Two nested compression springs in a robot's balancing canister push against this closing plate with 9.7 to 24.4 kN, over and over for years. Measured from the canister's front face and its axis, the mouth is 228 mm in bore with eight M12 on a 250 mm circle, on an eight-sided flange 258 mm across flats; the springs, 204 mm outside with 22 mm wire and 150 mm outside with 17 mm wire, end 3 mm inside that face and must stay centred. A guide bush for the pulling rod, 64 mm in diameter with a 104 mm collar and four M8 on 88 mm, passes through the middle, and 1,500 plates are wanted a year.

The springs must run true to the rod, or they rub. I therefore cut everything that centres them in one milling set-up, on an eight-sided S355 blank laser-cut from 25 mm plate.

A 227.8 mm spigot, 3 mm high, enters the canister. From it rise two pilots, 6 mm high: 158.5 mm for the outer spring, whose bore is 160, and 114.5 mm for the inner, whose bore is 116. The groove between them is 152 mm across and leaves 1 mm round the inner spring. The 64 mm bush seat is bored in the same clamping.

Under both springs 19 mm of steel remains, or 18.5 where a letter is cut into the outer face. The eight screws share 24.4 kN, so about 3 kN of it falls to each. They sit towards the corners of the octagon, which follows the canister's flange.

The springs never go slack. With the rod right back they still push with about 9 kN, and the outer one, 605 mm long when free, is held at 468, so it can throw the plate at whoever undoes the eight screws. A bare plate wouldn't say so. Its outer face therefore carries a lasting warning between the bush's collar and the screw heads: SPRINGS UNDER LOAD, OPEN ONLY IN A PRESS. The letters are 8 mm high and milled 0.5 mm deep, so that they outlast paint. They are cut in the clamping that drills the eight screw holes, with a 1 mm cutter in single strokes.

The model, in build123d:

```python
"""Balancer front plate."""

import math
from collections import namedtuple
from build123d import *

STOCK = 4
LEAD_IN = 1
DRILL_POINT = 140
PITCH = {3: 0.5, 4: 0.7, 5: 0.8, 6: 1, 8: 1.25, 10: 1.5, 12: 1.75, 16: 2, 20: 2.5}
TAP_DRILL = {3: 2.5, 4: 3.3, 5: 4.2, 6: 5, 8: 6.8, 10: 8.5, 12: 10.2, 16: 14, 20: 17.5}
CLEARANCE = {3: 3.4, 4: 4.5, 5: 5.5, 6: 6.6, 8: 9, 10: 11, 12: 13.5, 16: 17.5, 20: 24}
LEDGE_ROOT = 3
CAN_BORE = 228
CAN_FLATS = 258
PLATE_THICK = 16
Spring = namedtuple("Spring", "wire outer coils free")
SPRINGS = {"Balancer spring": Spring(22, 204, 9, 605), "Inner balancer spring": Spring(17, 150, 11.75, 560)}  # nested, 5 apart; the inner one is 4.2 diameters long, too short to buckle
SPRING_PILOTS, SPRING_CUP = [s.outer - 2 * s.wire - 1.5 for s in SPRINGS.values()], SPRINGS["Inner balancer spring"].outer + 2
SEAT_STEP = 6
SPIGOT = 3
PLATE_STEPS = SPIGOT + SEAT_STEP
X, Y, Z = Vector(1, 0, 0), Vector(0, 1, 0), Vector(0, 0, 1)


def polar(r, angle, about=(0, 0)):
    return about[0] + r * math.cos(math.radians(angle)), about[1] + r * math.sin(math.radians(angle))


def ring(d, count, first=0):
    """Even places on a bolt circle."""
    return [polar(d / 2, first + 360 * k / count) for k in range(count)]


def face(origin, way):
    """A face at origin that looks along way; its u runs along x, or along y if it looks along x."""
    way = Vector(way).normalized()
    u = Y if abs(way.X) > 0.99 else X
    return Plane(origin, u - way * u.dot(way), way)


def seat_on(plane, spots=((0, 0),), lift=0, turn=0):
    return [plane.location * Location((u, v, lift), (0, 0, turn)) for u, v in spots]


CAN_BOLTS = ring(250, 8, 22.5)
BUSH_SCREWS = ring(88, 4, 45)
CENTRE = [(0, 0)]
Facing = namedtuple("Facing", "plane d spots height", defaults=(CENTRE, STOCK + 1))
Seat = namedtuple("Seat", "plane d depth spots fit", defaults=(CENTRE, True))
Spot = namedtuple("Spot", "plane d height spots")
Drill = namedtuple("Drill", "plane d depth spots point", defaults=(DRILL_POINT,))
Pad = namedtuple("Pad", "plane d")
Ream = namedtuple("Ream", "plane d depth spots")
Spigot = namedtuple("Spigot", "plane d outer height")
Tap = namedtuple("Tap", "plane d depth spots drilled point", defaults=(0, DRILL_POINT))
Groove = namedtuple("Groove", "plane d depth spots", defaults=(CENTRE,))
Backface = namedtuple("Backface", "plane d outer height")  # the far side of a flange, cut past its rim
Track = namedtuple("Track", "plane d wide height")  # a floor between two walls, d apart
Flank = namedtuple("Flank", "plane d depth")  # an upright face, d wide, that looks along -u; it is cut from above with the rim of a disc cutter
Ledge = namedtuple("Ledge", "plane d outer depth")  # a step on either side of a tongue d thick
Backspot = namedtuple("Backspot", "plane d depth")  # a face inside a fork, cut through the bore
Bore = namedtuple("Bore", "plane d depth")  # finishes a hole that another set-up has roughed


def drilled_depth(tap):
    return tap.drilled or tap.depth + 3 * PITCH[tap.d]


def outline(points):
    """A face in XY through (u, v) corners; a third figure rounds that corner."""
    edges, stops = [], []
    for k, p in enumerate(points):
        here = Vector(*p[:2])
        if len(p) < 3 or not p[2]:
            stops.append((here, None, here))
            continue
        back, on = ((Vector(*points[i % len(points)][:2]) - here).normalized() for i in (k - 1, k + 1))
        half = math.acos(back.dot(on)) / 2
        run = p[2] / math.tan(half)
        stops.append((here + back * run, here + (back + on).normalized() * (p[2] / math.sin(half) - p[2]), here + on * run))
    for (start, middle, end), (following, _, _) in zip(stops, stops[1:] + stops[:1]):
        if middle is not None:
            edges.append(Edge.make_three_point_arc(start, middle, end))
        if (following - end).length > 1e-6:
            edges.append(Edge.make_line(end, following))
    return Face(Wire(edges))


def half_section(points):
    """(radius, z) corners, ready to revolve about z."""
    return Plane.XZ * outline(points)


def spun(points, origin=(0, 0, 0), way=Z):
    """A body of revolution from (radius, height) corners about the line through origin along way."""
    return face(origin, way) * Solid.revolve(half_section(points), 360, Axis.Z)


def prism(points, start, end, way=Z, edge=0):
    """Corners (x, y), (x, z) or (y, z) drawn out along z, y or x, with the rims rounded."""
    plane = Plane.XY if way is Z else Plane.XZ if way is Y else Plane.YZ
    solid = Solid.extrude((plane * outline(points)).translate(way * start), way * (end - start))
    if edge:
        rims = [e for e in solid.edges() if abs((e.end_point() - e.start_point()).dot(way)) < 1e-6]
        solid = solid.fillet(edge, rims)
    return solid


def oblong(u0, u1, v0, v1, r=0):
    return [(u0, v0, r), (u1, v0, r), (u1, v1, r), (u0, v1, r)]


def octagon(flats, r=0):
    return [(*p, r) for p in ring(flats / math.cos(math.pi / 8), 8, 22.5)]


def bore_profile(d, depth, above=0.0, point=DRILL_POINT):
    return [(0, above), (d / 2, above), (d / 2, -depth), (0, -depth - d / 2 / math.tan(math.radians(point / 2)))]


def cutters(cut):
    """The metal that one machined feature takes away, a solid for each of its places."""
    r = cut.d / 2
    if isinstance(cut, Pad):
        return [cut.plane * prism(oblong(-r - 1, r + 1, -r - 1, r + 1), 0, STOCK + 1)]
    if isinstance(cut, Track):
        return [cut.plane * prism(oblong(-cut.wide / 2, cut.wide / 2, -r, r, 10), 0, cut.height)]
    if isinstance(cut, Flank):
        return [cut.plane * prism(oblong(-STOCK - 1, 0, -r, r), -cut.depth, 0)]
    if isinstance(cut, Ledge):
        return [cut.plane * prism(oblong(*sorted((side * r, side * cut.outer)), -cut.depth, 10, LEDGE_ROOT), -cut.outer, cut.outer, X) for side in (-1, 1)]
    if isinstance(cut, (Facing, Spot)):
        profile = [(0, 0), (r, 0), (r, cut.height), (0, cut.height)]
    elif isinstance(cut, Backface):
        profile = oblong(r, cut.outer / 2, -cut.height, 0)
    elif isinstance(cut, Spigot):
        profile = [(r, 0), (cut.outer / 2, 0), (cut.outer / 2, cut.height + 1), (r - LEAD_IN - 1, cut.height + 1), (r, cut.height - LEAD_IN)]
    elif isinstance(cut, Seat):
        mouth = [(r, -LEAD_IN), (r + LEAD_IN + 0.5, 0.5)] if cut.fit else [(r, 0.5)]
        profile = [(0, -cut.depth), (r, -cut.depth), *mouth, (0, 0.5)]
    elif isinstance(cut, (Groove, Backspot, Bore)):
        profile = [(0, -cut.depth), (r, -cut.depth), (r, 0), (0, 0)]
    elif isinstance(cut, Drill):
        profile = bore_profile(cut.d, cut.depth, 2, cut.point)
    elif isinstance(cut, Ream):
        profile = [(0, 2), (r, 2), (r, -cut.depth), (r - 0.15, -cut.depth), *bore_profile(cut.d - 0.3, cut.depth + 1)[2:]]
    else:
        core = TAP_DRILL[cut.d]
        profile = [(0, 2), (r, 2), (r, -cut.depth), (core / 2, -cut.depth), *bore_profile(core, drilled_depth(cut), point=cut.point)[2:]]
    solid = spun(profile)
    spots = CENTRE if isinstance(cut, (Spigot, Backface, Backspot, Bore)) else cut.spots
    return [at * solid for at in seat_on(cut.plane, spots, turn=7)]


def machine(cuts):
    """Takes the features out of the piece that is being built."""
    for kinds in ((Facing, Pad, Spigot, Backface, Track, Flank, Ledge), (Seat, Spot), (Drill, Ream, Tap, Groove, Backspot, Bore)):
        if tools := [solid for cut in cuts if isinstance(cut, kinds) for solid in cutters(cut)]:
            add(tools, mode=Mode.SUBTRACT, clean=False)


BUSH_D = 64
PLATE_HOLES = [Tap(face((0, 0, PLATE_THICK), Z), 8, 18, BUSH_SCREWS, PLATE_THICK + PLATE_STEPS + 1)]
PLATE_CUTS = [Spigot(face((0, 0, -SPIGOT), -Z), SPRING_PILOTS[0], 286, SEAT_STEP), Spigot(face((0, 0, 0), -Z), CAN_BORE - 0.2, 286, SPIGOT), Spigot(face((0, 0, -SPIGOT), -Z), SPRING_PILOTS[1], SPRING_CUP, SEAT_STEP),
              Seat(face((0, 0, -PLATE_STEPS), -Z), BUSH_D, PLATE_THICK + PLATE_STEPS + 0.5)]
PLATE_BOLT_HOLES = [Drill(face((0, 0, PLATE_THICK), Z), CLEARANCE[12], PLATE_THICK + PLATE_STEPS + 1, CAN_BOLTS)]
WARNING_FACE = Plane((0, 0, PLATE_THICK), Y, Z)  # turned so that the warning reads upright in the robot
WARNING = [("SPRINGS UNDER LOAD", 83), ("OPEN ONLY IN A PRESS", 70)]  # each line, and how far its middle lies above the axis
ENGRAVER, ENGRAVED, LETTER, LETTER_PITCH = 1, 0.5, (4, 7), 6.5  # the cutter and its depth; its path in a letter: wide, high
LETTERS = {"A": "14863 46", "D": "178621", "E": "9713 46", "G": "971365", "I": "82", "L": "713", "N": "1739", "O": "17931", "P": "17964",
           "R": "17964 53", "S": "974631", "U": "7139", "Y": "759 52", " ": ""}  # the cutter's paths, over the keys of a number pad with 7 8 9 on top


def lettering(plane, lines):
    """The metal that the engraver takes away, a solid for each straight stroke; the ends are drawn square."""
    r, strokes = ENGRAVER / 2, []
    for line, middle in lines:
        for k, letter in enumerate(line):
            u = LETTER_PITCH * (k - (len(line) - 1) / 2)
            for path in LETTERS[letter].split():
                keys = [(u + LETTER[0] / 2 * ((int(n) - 1) % 3 - 1), middle + LETTER[1] / 2 * ((int(n) - 1) // 3 - 1)) for n in path]
                for a, b in zip(keys, keys[1:]):
                    way = math.degrees(math.atan2(b[1] - a[1], b[0] - a[0]))
                    strokes += [at * prism(oblong(-r, math.dist(a, b) + r, -r, r), -ENGRAVED, 1) for at in seat_on(plane, [a], turn=way)]
    return strokes


def front_plate_blank():
    with BuildPart() as blank:
        extrude(Pos(0, 0, -PLATE_STEPS) * outline(octagon(CAN_FLATS, 24)), PLATE_THICK + PLATE_STEPS, Z)
        Cylinder(BUSH_D / 2 - 3, 100, mode=Mode.SUBTRACT)
    return blank.part


with BuildPart() as plate:
    add(front_plate_blank())
    machine(PLATE_HOLES + PLATE_CUTS + PLATE_BOLT_HOLES)
    add(lettering(WARNING_FACE, WARNING), mode=Mode.SUBTRACT, clean=False)

result = plate.part
```
